A beach robot looks down at its gripper with a stereo camera inside an open-topped plastic housing. The lid closes the housing and carries the camera. Datum: middle of the camera's back; x to the rear, y right, z up.

- Housing rim at z -7, from x -31 to 48 and y ±70; walls 2.5 thick.
- Corner posts with holes for 2.9 tapping screws at x -24 and 41, y ±63.
- Behind x 45 the housing continues 100 wide, up to z 0.
- The right wall has a slot for the camera's plug, from x -4 to 14 and open at the rim. A cross wall stands at x 27.5 to 30, up to the rim.
- Camera: 100 mm along y, 47 along x, 235 g; M4 threads 8 deep at y ±22.5.
- The camera must return to the same place after the lid has been off.
- Bumps of 3 g; damp, salty air.
- Two a year.

The camera is screwed to the lid, so both lift off together and the threads are easy to reach. The lid has pads, posts and tongues inside, which suits printing in PA12 powder: no tool and no supports.

It is a cap 79 x 140 x 15 mm with 2.5 mm walls. Two pads come down to the camera's back. Their M4 screws grip 5 mm of plastic, and their 12 mm washers lie in 13 mm recesses, 3 mm deep; the heads stand 0.2 mm above the lid. A camera of 235 g at 3 g pulls with only 7 N.

Three tongues reach 3 mm into the housing with 0.3 mm of play, one in front and one at each side. With the lid's screws, they bring the camera back to its place. Four corner posts take the tapping screws, with their heads sunk. The rear edge is cut away over 101 mm to pass the raised part of the housing.

CAD program (FreeCAD, mm):

```python
"""Camera lid. A cap with two pads for the camera; three tongues find its place between the housing's walls.

The constants are in the robot's frame; the part is shifted so that its origin is the middle of the camera's back.
"""

import FreeCAD as App
import Part
from FreeCAD import Vector

POST_TOP = 710
ARM_FRONT = -555
ARM_STEP = -476
ARM_NOSE_W = 140
ARM_W = 100
EYE_X, LID_Z, LID_WALL, LID_GRIP = -524, (703, 718), 2.5, 5  # the downward camera hangs under the lid
LID_SCREWS = [(x, side * (ARM_NOSE_W / 2 - 7)) for x in (ARM_FRONT + 7, ARM_STEP - 7) for side in (-1, 1)]
CAMERA_SCREWS = (-22.5, 22.5)
Z = Vector(0, 0, 1)


def block(x0, x1, y0, y1, z0, z1, r=0):
    """A box between these limits, with its upright edges rounded."""
    box = Part.makeBox(abs(x1 - x0), abs(y1 - y0), abs(z1 - z0), Vector(min(x0, x1), min(y0, y1), min(z0, z1)))
    if r:
        upright = [e for e in box.Edges if abs(e.Vertexes[0].Z - e.Vertexes[1].Z) > 0.01]
        box = box.makeFillet(r, upright)
    return box


def hole(d, start, way, depth):
    return Part.makeCylinder(d / 2, depth, Vector(*start), way)


nose, t, (low, top) = ARM_NOSE_W / 2, LID_WALL, LID_Z
lid = block(ARM_FRONT, ARM_STEP, -nose, nose, low, top, 3)
lid = lid.makeChamfer(1, [e for e in lid.Edges if e.BoundBox.ZMin > top - 0.01])
lid = lid.cut(block(ARM_FRONT + t, ARM_STEP - t, t - nose, nose - t, low, top - t, 1))
lid = lid.cut(block(ARM_STEP - t - 1, ARM_STEP, -ARM_W / 2 - 0.5, ARM_W / 2 + 0.5, low, POST_TOP + 0.5))  # over the raised part of the housing
for side, y in zip((-1, 1), CAMERA_SCREWS):
    lid = lid.fuse(block(EYE_X - 18, EYE_X + 18, y - 9, y + 9, POST_TOP, top - t, 3))
    lid = lid.cut(hole(4.5, (EYE_X, y, top), -Z, top - POST_TOP))
    lid = lid.cut(hole(13, (EYE_X, y, top), -Z, top - POST_TOP - LID_GRIP))
    lid = lid.fuse(block(EYE_X + 16, EYE_X + 26, side * (nose - t - 3), side * (nose - t - 0.3), low - 3, top - t))
    lid = lid.fuse(block(EYE_X + 16, EYE_X + 26, side * (nose - t - 3), side * (nose - 1), low, top - t))
lid = lid.fuse(block(ARM_FRONT + t + 0.3, ARM_FRONT + t + 3, -20, 20, low - 3, top - t))
lid = lid.fuse(block(ARM_FRONT + 1, ARM_FRONT + t + 3, -20, 20, low, top - t))
for x, y in LID_SCREWS:
    lid = lid.fuse(block(x - 5, x + 5, y - 5, y + 5, low, top - t, 2))
    lid = lid.cut(hole(3.2, (x, y, low), Z, LID_GRIP))
    lid = lid.cut(hole(6.5, (x, y, top), -Z, top - low - LID_GRIP))

result = lid.removeSplitter().translated(Vector(-EYE_X, 0, -POST_TOP))
Part.show(result)
```
